- Outer cover for a bay of 2,020 mm along a machine bed, next to the cutting enclosure. The same piece must fit the near and the far side.
- Datum: the beam's outer face (y = 0, outward positive), its underside (z = 0) and the bay's middle (x = 0).
- Hanging strip: 6 mm thick, on the beam's face, top edge at z 347.
- Beam threads: M6 at x 0 and ±902, z 24.
- Inside the strip, bearing blocks run past with their sides at y -10. The carriage passes above at z 380.
- Outside, sensor marks stand at y 42. On the far side one of them is straight before the middle screw, on a foot 40 mm wide that comes out from under the beam at z 0, and a cable chain's trough runs past at y 68, up to z 110.
- It must come off for service with one tool, from outside.
- No load but its own weight and knocks. Dusty air, 5 to 40 °C.
- Two per machine make 240 a year.

Hooked at the top and screwed at the bottom, the cover hangs by itself while the screws go in. That matters with a sheet of about 13 kg.

It is 2 mm DC01, laser cut and folded four times on a long brake, then powder coated. A mould or press tool would not pay at 240 a year. The length is 2,018 mm, which leaves a gap of 2 mm in the bay.

- **Hook:** the top edge goes over the strip and turns down 16 mm behind it. At rest it is 5.5 mm clear of the bearing blocks, but the hook alone doesn't stop the top from being pushed inward: about 150 N along the top edge would bend the sheet that far, and a knock can be harder. So three stops of hard plastic, 40 x 40 mm and 21 mm thick, are glued inside the face after coating, at x 0 and ±902 with their tops at z 340; they meet the strip after 1 mm. Midway between two stops it then takes over 400 N to bend the folded top edge the other 4.5 mm.
- **Face:** it stands 30 mm out from the beam, 12 mm inside the sensor marks. The folds above and below stiffen it.
- **Lower lip:** it lies flat on the beam and has three 7.5 mm holes. They give the M6 screws 0.75 mm of play each way over a span of 1,804 mm. On the far side a straight driver doesn't get in past the mark and the trough; button heads take a 4 mm hex key with a short arm of 25 mm, worked from below. At the middle screw the mark's foot is 24 mm under the key, so its long arm of 70 mm swings to the side there: between the foot and the sloping fold it has about 65°, and the hex needs 60°.

The holes are symmetrical about the middle, so the cover can be turned round for the other side.

CAD program (CadQuery, mm):

```python
"""Long side cover.

x = 0 in the bay's middle, y = 0 on the beam's outer face, z = 0 on the screws, 24 above the beam's underside.
The constants count y from the bed's middle and z from the floor, which is 245 under the beam.
"""

import cadquery as cq

SHEET = 2  # covers and panels; every bend has an inside radius of one thickness
BEAM_W = 150
BEAM_Y = 270
BED_OUT = BEAM_Y + BEAM_W / 2
COVER_Y, COVER_Z, COVER_KNEE, COVER_HOOK = 375, (252, 594), (282, 306), (340.5, 578)
LAST_COVER_L = 2020
COVER_GAP = 2
COVER_SCREW_Z, COVER_SCREW_END = 269, 108
STOP_SQ, STOP_T, STOP_TOP = 40, 21, 585  # hard plastic, glued inside the face; 1 short of the hanging strip
Z = cq.Vector(0, 0, 1)


def beside(line, distance):
    """The line that runs so far to the left of this one."""
    points = [cq.Vector(p) for p in line]
    lefts = [Z.cross(b - a).normalized() for a, b in zip(points, points[1:])]
    return [p + (m + n) * (distance / (1 + m.dot(n))) for p, m, n in zip(points, lefts[:1] + lefts, lefts + lefts[-1:])]


def folded(line, width, t=SHEET):
    """Folded sheet, centred along x; the metal lies to the left of the line."""
    near, far = [cq.Vector(p) for p in line], beside(line, t)
    outline = [(p.x, p.y) for p in near + far[::-1]]
    sheet = cq.Workplane("YZ").workplane(offset=-width / 2).polyline(outline).close().extrude(width)
    for k in range(1, len(near) - 1):
        left = (near[k] - near[k - 1]).cross(near[k + 1] - near[k]).z > 0
        inner, outer = (far[k], near[k]) if left else (near[k], far[k])
        for corner, r in ((inner, t), (outer, 2 * t)):
            bend = cq.selectors.NearestToPointSelector((0, corner.x, corner.y))
            sheet = sheet.edges("|X").edges(bend).fillet(r)
    return sheet


def cover_holes(length):
    return (COVER_SCREW_END - length / 2, 0, length / 2 - COVER_SCREW_END)


length = LAST_COVER_L

lip, (low, top) = BED_OUT + SHEET, COVER_Z
line = [(lip, low), (lip, COVER_KNEE[0]), (COVER_Y, COVER_KNEE[1]), (COVER_Y, top), (COVER_HOOK[0], top), COVER_HOOK]
cover = folded([(y - BED_OUT, z - COVER_SCREW_Z) for y, z in line], length - COVER_GAP)
screws = cq.Workplane("XZ").pushPoints([(x, 0) for x in cover_holes(length)]).circle(7.5 / 2).extrude(-SHEET)

stop_places = [(x, STOP_TOP - STOP_SQ / 2 - COVER_SCREW_Z) for x in cover_holes(length)]
inside = cq.Workplane("XZ", origin=(0, COVER_Y - SHEET - BED_OUT, 0))
stops = inside.pushPoints(stop_places).rect(STOP_SQ, STOP_SQ).extrude(STOP_T)

result = cover.cut(screws).union(stops)
```
